When the turret swings too far, an inductive sensor must cut the drive and stay tripped until the hard stop. Please design its target.

Datum: the turning axis, and the underside of the aluminium turret plate.
- The sensor is 12 mm across with a 4 mm range for steel. It stands fixed at radius 150 mm, looking up, 3.5 mm below the plate.
- The turret's range is ±150° from the position in which the target's middle is diametrically opposite the sensor. The signal must start 1° past the range. The stops act at ±166°.
- Between radius 131 and 164 mm the plate is free, and may be pocketed.
- The fixed plate below is 4 mm from the turret plate.

The target carries no load, but it mustn't work loose. Three a year.

The out-of-range sector runs from 151° round the back to 209°. One arc of 58° covers it all, so a single target serves both ends and the signal can't clear before either stop.

It has to be steel: aluminium shortens an inductive sensor's range so much that the turret plate itself, 3.5 mm away, isn't seen. S235, 6 mm thick, is laser cut and zinc plated.

The arc is 18 mm wide on the 150 mm radius, 3 mm more than the sensor on each side. Its ends are cut radially, because they set the switching angle. Let 4 mm into the plate, it stands 2 mm proud and passes the sensor at 1.5 mm, well inside the range.

Two M5 countersunk screws, 10° either side of the middle, hold it with nothing standing out towards the sensor. They go in with threadlocker, so that they can't work loose.

The part in build123d (millimetres):

```python
"""Slew dog. Spans the whole sector that is out of range, so that it stays over the sensor from either limit to its stop; z = 0 faces the sensor"""

import math
from build123d import *

CLEAR = {3: 3.4, 4: 4.5, 5: 5.5, 6: 6.6, 8: 9, 10: 11, 12: 13.5}
SLEW_SENSOR_R = 150
SLEW_RANGE = 150
SLEW_DOG_W = 18
SLEW_DOG_T = 6
TRIP = 1  # degrees past a range, where the edge of a dog lies on its sensor's axis
SLEW_DOG_SPAN = 2 * (180 - SLEW_RANGE - TRIP)


def polar(r, angle):
    return r * math.cos(math.radians(angle)), r * math.sin(math.radians(angle))


def both(v):
    return -v, v


CENTRE = [(0, 0)]
FLIP = Rot(180, 0, 0)
WORLD = Location()
STANDING, CUT = (Align.CENTER, Align.CENTER, Align.MIN), Mode.SUBTRACT


def boss(d, z0, z1, at=CENTRE, mode=Mode.ADD):
    with Locations(*[(x, y, min(z0, z1)) for x, y in at]):
        Cylinder(d / 2, abs(z1 - z0), align=STANDING, mode=mode)


def bore(d, z0, z1, at=CENTRE):
    boss(d, z0, z1, at, CUT)


def countersink(d, face, depth, at):
    """A 90 degree cone, d across at the face; depth is negative downward."""
    with Locations(*[Pos(x, y, face) * (FLIP if depth < 0 else WORLD) for x, y in at]):
        Cone(d / 2, d / 2 - abs(depth), abs(depth), align=STANDING, mode=CUT)


def sunk_holes(size, face, back, at):
    """For ISO 10642 heads."""
    bore(CLEAR[size], face, back, at)
    countersink(2.24 * size, face, math.copysign((2.24 * size - CLEAR[size]) / 2, back - face), at)


def slab(sketch, z0, z1, mode=Mode.ADD):
    extrude(Pos(0, 0, z0) * sketch, amount=z1 - z0, dir=(0, 0, 1), mode=mode)


def sector(radii, middle, span):
    """A piece of a ring, with radial ends."""
    with BuildSketch() as shape:
        with BuildLine():
            for r in radii:
                CenterArc((0, 0), r, middle - span / 2, span)
            for a in both(span / 2):
                Line(*[polar(r, middle + a) for r in radii])
        make_face()
    return shape.sketch


SLEW_DOG_SCREWS = [polar(SLEW_SENSOR_R, a - 90) for a in both(10)]

with BuildPart() as dog:
    slab(sector([SLEW_SENSOR_R + r for r in both(SLEW_DOG_W / 2)], -90, SLEW_DOG_SPAN), 0, SLEW_DOG_T)
    sunk_holes(5, 0, SLEW_DOG_T, SLEW_DOG_SCREWS)

result = dog.part
```
